A small photoelectric sensor watches bottles arriving on a conveyor. It needs a bracket on the outer face of the conveyor's beam.

All heights are from the beam's middle line. The beam has two 8 mm T-slots, at −22.5 and +22.5 mm, for M5 nuts, and its top edge is at +50 mm. Between the beam and the bottles runs a guide whose top is at +89 mm. The sensor must look straight across, just over that guide, with its axis at +99 mm.

The sensor has an M12 nose, 10 mm long, and is held by a nut 4 mm thick; its body stays on the outside. Fitters should be able to slide it along the beam.

Wiping hands will knock it: allow 20 N at the sensor, pulling away from the beam. Wet surroundings, 60 a year.

Everything lies in one plane, so a straight strip does the job with no bend. It is laser cut from 2 mm 304 sheet, 22 mm wide and 145.5 mm long.

Two 5.5 mm holes at ±22.5 mm take M5 screws, one in each slot. Two screws keep the strip upright, and both slide along the beam when loosened. The sensor's 12.2 mm hole is at +99 mm, where the lower edge of the nose passes 4 mm above the guide. The sheet and nut use 6 mm of the 10 mm nose.

The weak section is at the upper screw, where 16.5 mm of width remains. A knock of 20 N at 76.5 mm gives 20 × 76.5 / (16.5 × 2² / 6) = 139 MPa, below the 210 MPa yield. The sensor moves about 1 mm and springs back.

The ends have 3 mm corners, because hands wipe past them.

The model, in FreeCAD:

```python
"""Infeed eye bracket."""

import FreeCAD as App
import Part
from FreeCAD import Vector

BEAM_Z = 595
BEAM_SLOT = 22.5
INFEED_EYE_Z = 694
EYE_STRIP = (22, 2)
CLEAR = {3: 3.4, 4: 4.5, 5: 5.5, 6: 6.6, 8: 9, 10: 11}


def circles(points, d):
    """Round holes through the strip."""
    return [Part.makeCylinder(d / 2, EYE_STRIP[1] + 2, Vector(x, y, -1)) for x, y in points]


eye_z = INFEED_EYE_Z

low, high = -BEAM_SLOT - 10, eye_z - BEAM_Z + 14
bracket = Part.makeBox(EYE_STRIP[0], high - low, EYE_STRIP[1], Vector(-EYE_STRIP[0] / 2, low, 0))
corners = [
    e for e in bracket.Edges
    if abs(e.Vertexes[0].Z - e.Vertexes[-1].Z) > EYE_STRIP[1] / 2
]
bracket = bracket.makeFillet(3, corners)
holes = circles([(0, -BEAM_SLOT), (0, BEAM_SLOT)], CLEAR[5])
holes += circles([(0, eye_z - BEAM_Z)], 12.2)
bracket = bracket.cut(holes)

result = bracket
Part.show(result)
```
